In a single-vane air actuator, this part turns air pressure into torque and carries it out at both ends. Distances are from the chamber's middle, along the shaft.

- Chamber: bore 53, end walls at ±20.25.
- Fixed stopper: inner face at radius 10.25; its rubber ridge, free radius 9.7, rubs on the hub.
- Rubber will cover the vane to 9 mm thick, at least 1.5 mm on each face, and form a ring on each hub end.
- O-rings 15 × 2 sit at 21.5 to 24.15 each side, in 15.5 mm holes.
- Bearings of 12 mm bore stand on floors at ±25.5, two each side, to ±35.5. Their inner rings are 14.9 across; they must not be clamped.
- Long end: tip at −74.5, 12 g6, key 4 × 4 × 20, 5 from the tip.
- Short end: tip at +54.5, four flats 10 across, 13 long.
- Loads: 11.4 N m; 245 N across at mid-key; 196 N along; 1.8 kN at radius 19 when the vane lands.
- 20,000 a year.

Torque and the landing blow both pass through the vane's root, so hub, vane and both shaft ends are one C45 forging with no joint between them.

The blade is 5 mm thick, which leaves 2 mm of rubber on each face. Its root is blended with an 8 mm radius. Within 11.8 mm of the axis, measured along the vane, the blend leaves less than the 1.5 mm of rubber asked for; the stopper's landing faces start 14 mm out, where the rubber is 2 mm thick. The radius must come down to 0.7 mm: the blend then meets the hub 10 × 3.2 / 10.7 = 2.99 mm from the vane's middle plane, which leaves 4.5 − 2.99 = 1.51 mm of rubber there. Landing 9 mm from the hub, 1.8 kN gives at most 1,800 × 9 / 150 = 108 MPa. A 0.7 mm radius raises this about 1.75 times at the surface, to 189 MPa; machined C45 bears some 220 MPa in endless reversed bending.

The hub is 20 mm across, so the stopper's ridge is squeezed by 0.3 mm. The blade blocks a lathe tool there, so the hub is milled between turned lead-ins and then polished for the seal.

The lands are 15 mm for the O-rings, with a 20° lead-in. Their shoulders stand at ±25.47, 0.03 mm inside each bearing floor, so the closed housing cannot clamp the bearings. Journals of 12.005 mm press into the bearings; a sleeve must back the inner rings meanwhile, or the pressing force goes through the balls. Centre holes in both tips let the rounds be ground on one axis.

The model, in CadQuery:

```python
"""Vane shaft."""

from math import radians, tan
import cadquery as cq

HALF_LENGTH = 35
FILLET_R = 0.8
EDGE_BREAK = 0.3
HUB_D = 20
CHAMBER_LENGTH = 40.5
BEARING_FROM = 25.5
END_FLOAT = 0.06  # +-0.05 from the two floors and the shaft's ground shoulders (+-0.01); the bearings' width doesn't enter
LONG_END, LONG_D = 39.5, 11.99  # 12 g6
SHORT_END, SHORT_D = 19.5, 11.9
KEY_W, KEY_LENGTH, KEY_DEPTH, KEY_FROM_TIP = 4, 20, 2.5, 5  # for a parallel key 4 x 4 x 20, ISO 773; none is fitted
FLATS_AF, FLATS_LENGTH = 10, 13
TIP_CHAMFER = 0.6
CENTRE_HOLE_D = 3
JOURNAL_D, JOURNAL_TO = 12.005, 36  # 12 k5
HUB_GAP, HUB_LEAD_ANGLE = 1, 30  # the hub is milled in one cut between its turned lead-ins and polished to Ra 0.2
LAND_D, LAND_LEAD, LAND_LEAD_ANGLE = 15, 1.1, 20  # the O-rings run on these lands
VANE_T, VANE_REACH, VANE_LENGTH, VANE_ROOT_R = 5, 24.5, 36, 8  # steel blade
STOPPER_SQUEEZE = 0.3
WALL_Z = CHAMBER_LENGTH / 2
LONG_TIP, SHORT_TIP = -HALF_LENGTH - LONG_END, HALF_LENGTH + SHORT_END
HUB_TO, SHOULDER_Z = WALL_Z - HUB_GAP, BEARING_FROM - END_FLOAT / 2
HUB_END_R = HUB_D / 2 - STOPPER_SQUEEZE


def slope(angle):
    return tan(radians(angle))


def turned(points):
    """A solid of revolution about Z from its (radius, z) outline."""
    return cq.Workplane("XZ").polyline(points).close().revolve(360, (0, 0, 0), (0, 1, 0))


def shaft_end(d, tip):
    """(radius, distance from the middle) of one end as turned, from the blade to the tip."""
    blade, land = VANE_LENGTH / 2, LAND_D / 2
    return [(HUB_END_R + (HUB_TO - blade) * slope(HUB_LEAD_ANGLE), blade), (HUB_END_R, HUB_TO),
            (land, HUB_TO), (land, SHOULDER_Z - LAND_LEAD), (land - LAND_LEAD * slope(LAND_LEAD_ANGLE), SHOULDER_Z),
            (JOURNAL_D / 2, SHOULDER_Z), (JOURNAL_D / 2, JOURNAL_TO), (d / 2, JOURNAL_TO + EDGE_BREAK),
            (d / 2, tip - TIP_CHAMFER), (d / 2 - TIP_CHAMFER, tip)]


def make_blade(length):
    """Hub and blade, centred along the shaft."""
    plane = cq.Workplane("XY", origin=(0, 0, -length / 2))
    vane = plane.center(VANE_REACH / 2, 0).rect(VANE_REACH, VANE_T).extrude(length)
    return (
        plane.circle(HUB_D / 2).extrude(length)
        .union(vane)
        .edges("|Z").edges("<X").fillet(VANE_ROOT_R)
        .edges("|Z").edges(">X").fillet(FILLET_R)
    )


def make_vane_shaft():
    centre = CENTRE_HOLE_D / 2 / slope(30)
    spindle = turned([(0, LONG_TIP + centre), (CENTRE_HOLE_D / 2, LONG_TIP), *((r, -z) for r, z in shaft_end(LONG_D, -LONG_TIP)[::-1]),
                      *shaft_end(SHORT_D, SHORT_TIP), (CENTRE_HOLE_D / 2, SHORT_TIP), (0, SHORT_TIP - centre)])
    keyway = (
        cq.Workplane("YZ", origin=(LONG_D / 2 - KEY_DEPTH, 0, LONG_TIP + KEY_FROM_TIP + KEY_LENGTH / 2))
        .slot2D(KEY_LENGTH, KEY_W, 90)
        .extrude(KEY_DEPTH + 1)
    )
    flats = (
        cq.Workplane("XY", origin=(0, 0, SHORT_TIP))
        .circle(SHORT_D)
        .rect(FLATS_AF, FLATS_AF)
        .extrude(-FLATS_LENGTH)
    )
    return (
        spindle
        .intersect(make_blade(2 * (-LONG_TIP + 1)))
        .union(make_blade(VANE_LENGTH))
        .cut(keyway)
        .cut(flats)
    )


result = make_vane_shaft()
```
